This piece carries both axles on one side of a push-together toy rover. Take the front axle's centre as datum.

The rear axle lies 60 mm behind it at the same height. Both are plain steel wire, 1.974 to 2 mm across, and turn dry at about 320 rpm. A 3 mm deck lies 6 mm above the datum, measured to its underside. It has a slot of 7.9 mm fore and aft by 2.96 mm over each axle. On the outer side, a 5 mm collar on each axle rubs lightly against the piece. The floor is 18.5 mm below the datum; stay at least 3 mm above it.

When a child presses on the rover, each axle pushes up with as much as 29 N. The deck takes most of the bending, which leaves about 20 N at mid-span for this piece. Use is dry, up to 50 °C. We need 100,000 a year, fitted by hand without tools.

At 29 N and 320 rpm the axle can run straight in wood: 29 N over 2 x 3 mm is 4.8 MPa, and only while a thumb presses. I therefore laser-cut the whole piece from 3 mm plywood, with 2.2 mm holes and no bushes.

Each hole sits in a lobe 11 mm wide and 12 mm high, which leaves 4.9 mm of wood above and below it and a full face for the collar. Between the lobes a waist 5 mm deep is enough: 20 N at the middle of 60 mm gives 300 N·mm, or 24 MPa. Radii of 2 mm ease the corners where waist and lobes meet.

An 8 mm tab stands over each axle. It is 0.1 mm longer than its slot and grips by itself; 0.4 mm chamfers help it in. Shoulders beside the tabs set the axle height and pass the wheel load into the deck. The flat piece has no hand, so it fits either side.

The part in CadQuery (millimetres):

```python
"""Rail. The origin is the front axle's hole."""

import cadquery as cq

PLY = 3  # the slots follow the thickness that the batch measures
TAB = 8
LEAD_IN = 0.4  # chamfer on the tabs
WHEEL_R = 18.5
WHEELBASE = 60
AXLE_Z = WHEEL_R
AXLE_HOLE = 2.2  # running fit in the rails
BASE_TOP = 27.5
BASE_UNDER = BASE_TOP - PLY
LOBE_W, LOBE_H, LOBE_R = 11, 12, 2
RAIL_WAIST = 5  # depth between the lobes


def tab(length):
    """Corners of a tab that points along +y from the origin, one sheet high."""
    half = length / 2
    return [(-half, 0), (half, 0), (half, PLY - LEAD_IN), (half - LEAD_IN, PLY), (LEAD_IN - half, PLY), (-half, PLY - LEAD_IN)]


top = BASE_UNDER - AXLE_Z
tabs = cq.Workplane("XY").polyline(tab(TAB)).close().extrude(PLY)

rail = (
    cq.Workplane("XY")
    .moveTo(WHEELBASE / 2, top - RAIL_WAIST / 2)
    .rect(WHEELBASE, RAIL_WAIST)
    .extrude(PLY)
    .pushPoints([(0, top - LOBE_H / 2), (WHEELBASE, top - LOBE_H / 2)])
    .rect(LOBE_W, LOBE_H)
    .extrude(PLY)
    .edges("|Z")
    .filter(lambda e: e.Center().y < top - 1)
    .fillet(LOBE_R)
    .union(tabs.translate((0, top, 0)))
    .union(tabs.translate((WHEELBASE, top, 0)))
    .pushPoints([(0, 0), (WHEELBASE, 0)])
    .circle(AXLE_HOLE / 2)
    .cutThruAll()
)

result = rail
```
